Behind the front cover of a syringe tower stands an upright plate that ties its decks together and carries two rows of valves. From the tower's middle and the bench, four decks meet it with M3 screws at x ±78, at heights of 9, 107, 160 and 305 mm. The upper valve bar stands on two standoffs with M4 studs 6 mm long, at x -64 and 52, height 273; the lower bar on two spacers with M4 female threads, at x -38 and 78, height 207. Syringe carriages run 7 mm behind the plate's front face. Two floor toes, 24 mm wide and 12 high, pass at x ±110. Inside, the cover leaves 260 mm of width, and the height from 4.7 to 310.3 mm above the bench. Pushing a hand syringe home puts about 40 N down, up to 33 mm in front. 60 are needed a year.

With everything in one plane, a flat plate is enough: 5052-H32, 4 mm thick, laser-cut, then drilled and tapped in a jig. It is 252 mm wide and reaches from 5 to 309 mm above the bench. The hand load makes only 40 x 33 = 1,320 N mm, spread over two standoffs.

The carriages decide the fixings. A 4 mm plate leaves them 3 mm. The upper studs screw into tapped holes and stand 2 mm out behind, which still clears by 1. The lower spacers need screws from the rear, so those holes are countersunk and the heads lie flush.

The lower corners are cut away beyond x ±95 up to 15 mm, which clears each toe by 3. A window of 190 x 64 mm between the two lowest decks saves about 130 g. The top corners have 8 mm radii.

The model, in build123d:

```python
"""Front plate, laid on its rear face at z = 0: x runs from the tower's middle, and y is the height above the bench."""

import math
from functools import cache
from build123d import *

PITCH = {2: 0.4, 2.5: 0.45, 3: 0.5, 4: 0.7}
CLEARANCE = {2: 2.4, 2.5: 2.9, 3: 3.4, 4: 4.5}
COUNTERSINK = {2: 4.6, 2.5: 5.7, 3: 6.8, 4: 9.1}
DRILL_POINT = 118
COVER_D = 40
WALL = 2.5
FRAME_Y, PLATE_T, FRONT_PLATE_W, FRONT_PLATE_TOP = (COVER_D, 152), 4, 252, 309
BAR_T = 6
STANDOFF_L = 10
STEP_D = FRAME_Y[0] - PLATE_T - STANDOFF_L - BAR_T - WALL
TOWER_FOOT_H, FLOOR_T, FLOOR_W = 6, 6, 244
TOE_W = 24
TOE_X = (FLOOR_W - TOE_W) / 2
FRONT_WINDOW_Z, FRONT_WINDOW = 58, (190, 64, 10)
MOTOR_DECK, BEARING_DECK, TOP_DECK = (104, 6), (154, 12), (300, 10)  # underside and thickness
DECK_SCREW_X = 78
DECK_SCREWS_Z = [z + t / 2 for z, t in ((TOWER_FOOT_H, FLOOR_T), MOTOR_DECK, BEARING_DECK, TOP_DECK)]
VALVE_PITCH = 58
UPPER_ROW, LOWER_ROW = (-93, STEP_D, 273), (-67, 0, 207)  # first valve's x, the cover's face, height
UP = (0, 0, 1)
DOWN = (0, 0, -1)
RIGHT = (1, 0, 0)
REAR = (0, 1, 0)
CUT = Mode.SUBTRACT


def facing(point, way, across=None):
    """A place at point, with its z along way."""
    return Plane(origin=point, x_dir=across or (REAR if abs(way[0]) > 0.5 else RIGHT), z_dir=way).location


def half_section(profile):
    """The face to revolve about z, from (radius, z) corners."""
    return Face(Wire.make_polygon([(r, 0, z) for r, z in profile]))


def area(x, y, mode=Mode.ADD):
    with Locations((sum(x) / 2, sum(y) / 2)):
        Rectangle(abs(x[1] - x[0]), abs(y[1] - y[0]), mode=mode)


def both(size):
    return -size / 2, size / 2


def point_length(d):
    return d / 2 / math.tan(math.radians(DRILL_POINT / 2))


def sink(points, way, wall):
    """Cuts a hole at each point; wall lists (radius, depth) from the mouth to the bottom."""
    tool = Solid.revolve(half_section([(0, 0), *wall] + ([(0, wall[-1][1])] if wall[-1][0] else [])), 360, Axis.Z)
    with Locations(*[facing(p, way) for p in points]):
        add(tool, mode=CUT)


def drill(points, way, d, depth, blind=False):
    sink(points, way, [(d / 2, 0), (d / 2, depth)] + [(0, depth + point_length(d))] * blind)


def tap(points, way, d, depth, blind=True):
    core, drilled = d - PITCH[d], depth + 2 * PITCH[d]
    sink(points, way, [(d / 2, 0), (d / 2, depth)] + [(core / 2, depth), (core / 2, drilled), (0, drilled + point_length(core))] * blind)


def countersink(points, way, size, depth):
    outer, d = COUNTERSINK[size], CLEARANCE[size]
    sink(points, way, [(outer / 2, 0), (d / 2, (outer - d) / 2), (d / 2, depth)])


BAR_X = [row[0] + 1.5 * VALVE_PITCH for row in (UPPER_ROW, LOWER_ROW)]
UPPER_BAR_SCREWS, LOWER_BAR_SCREWS = ([(x + dx, row[2]) for dx in (-VALVE_PITCH, VALVE_PITCH)] for x, row in zip(BAR_X, (UPPER_ROW, LOWER_ROW)))
DECK_SCREWS = [(x, z) for z in DECK_SCREWS_Z for x in (-DECK_SCREW_X, DECK_SCREW_X)]


@cache
def make_front_plate():
    with BuildPart() as plate:
        with BuildSketch() as outline:
            area(both(FRONT_PLATE_W), (TOWER_FOOT_H - 1, FRONT_PLATE_TOP))
            fillet(outline.vertices().group_by(Axis.Y)[-1], 8)
            for side in (-1, 1):
                area((side * (TOE_X - TOE_W / 2 - 3), side * FRONT_PLATE_W), (0, TOWER_FOOT_H + FLOOR_T + 3), CUT)
            fillet([v for v in outline.vertices() if v.Y < FRONT_WINDOW_Z], 2)
            with Locations((0, FRONT_WINDOW_Z)):
                RectangleRounded(*FRONT_WINDOW, mode=CUT)
        extrude(amount=PLATE_T)
        drill([(x, z, PLATE_T) for x, z in DECK_SCREWS], DOWN, CLEARANCE[3], PLATE_T)
        tap([(x, z, PLATE_T) for x, z in UPPER_BAR_SCREWS], DOWN, 4, PLATE_T, blind=False)
        countersink([(x, z, 0) for x, z in LOWER_BAR_SCREWS], UP, 4, PLATE_T)
    return plate.part


result = make_front_plate()
```
